- Watertight tube through a camera carrier; it bears the turning camera fork in front and holds drive and electronics behind. 150 a year.
- Datum: carrier's rear face, x forward negative.
- Carrier: 48 thick; bore 51, stepping to 50 at -11 and 49 at -32. Lamp leads cross at x = -27, top and bottom, through 7 mm holes. M4 screws point inward at x = -8, both sides.
- Spindle: 12 mm, bearings 12 x 21 x 5 from -53.7 and from -35; seal 15 x 26 x 6 at the front; flange at -61.5. A hole in it at -42 must share air with the rear room.
- Rear: drive plate 43.94 in diameter on two M3 posts at y, z = (-10, 14) and (10, -14), standing at -30. Cap spigot 43.94, from x = 29, three radial M3 screws at 38.
- Load: 114 N across the axis at x = -122. Air at 1 bar over; sewage outside.

Both bearings, the seal and the drive plate must share one axis, so this is a turned piece: 6061, in two chuckings. The 20.99 bearing seats stand 18.7 apart between centres. The 114 N knock puts about 550 N on the front one.

The outside steps down with the carrier's bore: 50.95, 49.95 and 48.95. The front O-ring measures 49.65 over its cord, so it passes the lamp-lead holes in the 50 bore without being squeezed or cut. Two grooves, at -43 and -17, seal on each side of those holes.

Behind the bearings the bore opens to 44, which centres the drive plate by its rim and takes the cap. Two M3 threads in its floor hold the posts.

For the air, a 3 mm hole runs past the rear bearing into a groove 28 across at x = -42, right round the spindle's hole. Shallow blind seats take the carrier's screws without piercing the wall. Two small blind holes mark the tube's outside.

The model, in FreeCAD:

```python
"""Camera housing."""

import FreeCAD as App
import Part
from FreeCAD import Vector
from math import cos, radians, sin, tan

GROOVE_W = 2
GROOVE_DEEP = 1.15
LIP_SEAL_W = 6  # the shafts' seals are pressure seals with a dust lip, and run on hardened and ground tracks
CARRIER_L = 48
CARRIER_BORE = 50
BORE_STEP, BORE_STEPS, BORE_RAMP = 1, (-11, -32), 30  # bores widen in steps, so that no O-ring is squeezed as it passes a cross hole
WIRE_X = -27
LAMP_WAY = 7
LOCK_X, LOCK_DEEP = -8, 1.5  # the carrier's set screws stand in blind holes of the housing
NECK_D, NECK_X, TUBE_D, TUBE_END, TUBE_BORE = 46, -61, 54, 43, 44
TUBE_RINGS, TUBE_FLOOR, FRONT_BEARING = (-43, -17), -30, -53.7
CAP_SCREW = 38
CAP_SCREW_ANGLES, CAP_SLOT_W, CAP_SLOT_DEEP, TUBE_PEG_X, TUBE_PEG_ANGLES = (40, 140, 270), 4.8, 1, 30, (55, 125)
AIR_X, AIR_Y, AIR_D, AIR_GROOVE, AIR_GROOVE_W = -42, -13.5, 3, 28, 4  # valve and sensor reach fork and head by a hole past the rear bearing, a groove and a cross hole in the spindle
COLUMNS = [(-10, 14), (10, -14)]
X, Y, Z = Vector(1, 0, 0), Vector(0, 1, 0), Vector(0, 0, 1)
SIDES = (-1, 1)
PITCH = {1.6: 0.35, 2: 0.4, 2.5: 0.45, 3: 0.5, 4: 0.7, 5: 0.8, 6: 1, 8: 1, 12: 1, 33: 0.75}  # M8, M12 and M33 are fine threads
LEAD_IN, TIGHT = 0.3, 0.01  # the chamfer at a seat's mouth; how far a bearing's seat is under size
POINT, JIG_POINT = 1 / tan(radians(70)), 1 / tan(radians(59))  # drill points of 140 and 118 degrees
OVER = 1  # how far a cutter stands out of the face it cuts


def polar(r, angle):
    return r * cos(radians(angle)), r * sin(radians(angle))


def section(*corners, along=Z):
    """Half the section of a turned piece, from corners (diameter, length along the axis)."""
    across = X if along == Z else Z
    points = [across * (d / 2) + along * length for d, length in corners]
    return Part.Face(Part.makePolygon(points + points[:1]))


def spun(*corners, along=Z):
    return section(*corners, along=along).revolve(Vector(0, 0, 0), along, 360)


def drilled(d, depth, flat=False, point=POINT):
    return spun((0, OVER), (d, OVER), (d, -depth), (0, -depth - (0 if flat else d / 2 * point)))


def tapped(d, depth):
    """A blind thread, drilled two pitches deeper."""
    core, floor = round(d - PITCH[d], 2), -depth - 2 * PITCH[d]
    return spun((0, OVER), (d, OVER), (d, -depth), (core, -depth), (core, floor), (0, floor - core / 2 * POINT))


def ramp(d, at):
    """Corners of the lead-in from the next wider step of a bore down to that diameter, in the order of falling length."""
    return [(d + BORE_STEP, at), (d, at - BORE_STEP / 2 / tan(radians(BORE_RAMP)))]


def lock_hole(d):
    return drilled(d + 0.1, LOCK_DEEP, flat=True)


def holes(part, shape, out, *mouths):
    """Cuts that hole at each mouth, in a face that looks toward out."""
    for p in mouths:
        place = App.Placement(Vector(*p), App.Rotation(Z, out))
        part = part.cut(shape.transformed(place.toMatrix()))
    return part


def radial_groove(d, at, inward=1):
    """Corners of an O-ring's groove in a turned face, in the order of rising length."""
    floor = d - 2 * inward * GROOVE_DEEP
    return [(d, at - GROOVE_W / 2), (floor, at - GROOVE_W / 2), (floor, at + GROOVE_W / 2), (d, at + GROOVE_W / 2)]


HOUSING_FITS = [CARRIER_BORE - 0.05 + k * BORE_STEP for k in (-1, 0, 1)]
SPINDLE_SEAL_X = NECK_X + LEAD_IN + LIP_SEAL_W


def housing_blank():
    (neck, middle, rear), bore = HOUSING_FITS, 21 - TIGHT
    outside = [(NECK_D - 2, NECK_X), (NECK_D, NECK_X + 1), (NECK_D, -CARRIER_L - 2), (neck, -CARRIER_L), *radial_groove(neck, TUBE_RINGS[0]), (neck, BORE_STEPS[1]), (middle, BORE_STEPS[1] + 0.5),
               *radial_groove(middle, TUBE_RINGS[1]), (middle, BORE_STEPS[0]), (rear, BORE_STEPS[0] + 0.5), (rear, 0), (TUBE_D, 0), (TUBE_D, TUBE_END)]
    inside = [*ramp(TUBE_BORE + BORE_STEP, TUBE_END), *ramp(TUBE_BORE, CAP_SCREW - 2.5), (TUBE_BORE, TUBE_FLOOR), (bore, TUBE_FLOOR), (bore, TUBE_FLOOR - 5), (18, TUBE_FLOOR - 5),
              (18, FRONT_BEARING + 5), (bore, FRONT_BEARING + 5), (bore, FRONT_BEARING), (bore + 1, SPINDLE_SEAL_X), (26, SPINDLE_SEAL_X), (26, NECK_X + 0.8), (26.6, NECK_X)]
    return outside + inside


AIR_DEEP = TUBE_FLOOR - AIR_X + AIR_GROOVE_W / 4

housing = spun(*housing_blank(), along=X)
for s in SIDES:
    housing = holes(housing, drilled(LAMP_WAY, 5), Z * s, (WIRE_X, 0, s * CARRIER_BORE / 2))
    housing = holes(housing, lock_hole(4), Y * s, (LOCK_X, s * HOUSING_FITS[2] / 2, 0))
housing = holes(housing, tapped(3, 7), X, *[(TUBE_FLOOR, y, z) for y, z in COLUMNS])
housing = housing.cut(Part.makeCylinder(AIR_GROOVE / 2, AIR_GROOVE_W, Vector(AIR_X - AIR_GROOVE_W / 2, 0, 0), X))
housing = holes(housing, drilled(AIR_D, AIR_DEEP, point=JIG_POINT), X, (TUBE_FLOOR, AIR_Y, 0))
for angle in CAP_SCREW_ANGLES:
    housing = holes(housing, drilled(3, 6), Vector(0, *polar(1, angle)), (CAP_SCREW, *polar(TUBE_D / 2, angle)))
    slot = Part.makeBox(CAP_SLOT_W, CAP_SLOT_DEEP + OVER, TUBE_D, Vector(CAP_SCREW - CAP_SLOT_W / 2, TUBE_D / 2 - CAP_SLOT_DEEP, -TUBE_D / 2))
    housing = housing.cut(slot.rotated(Vector(0, 0, 0), X, angle))
for angle in TUBE_PEG_ANGLES:
    housing = holes(housing, drilled(2.5, 1.5, point=JIG_POINT), Vector(0, *polar(1, angle)), (TUBE_PEG_X, *polar(TUBE_D / 2, angle)))

result = housing.removeSplitter()
Part.show(result)
```
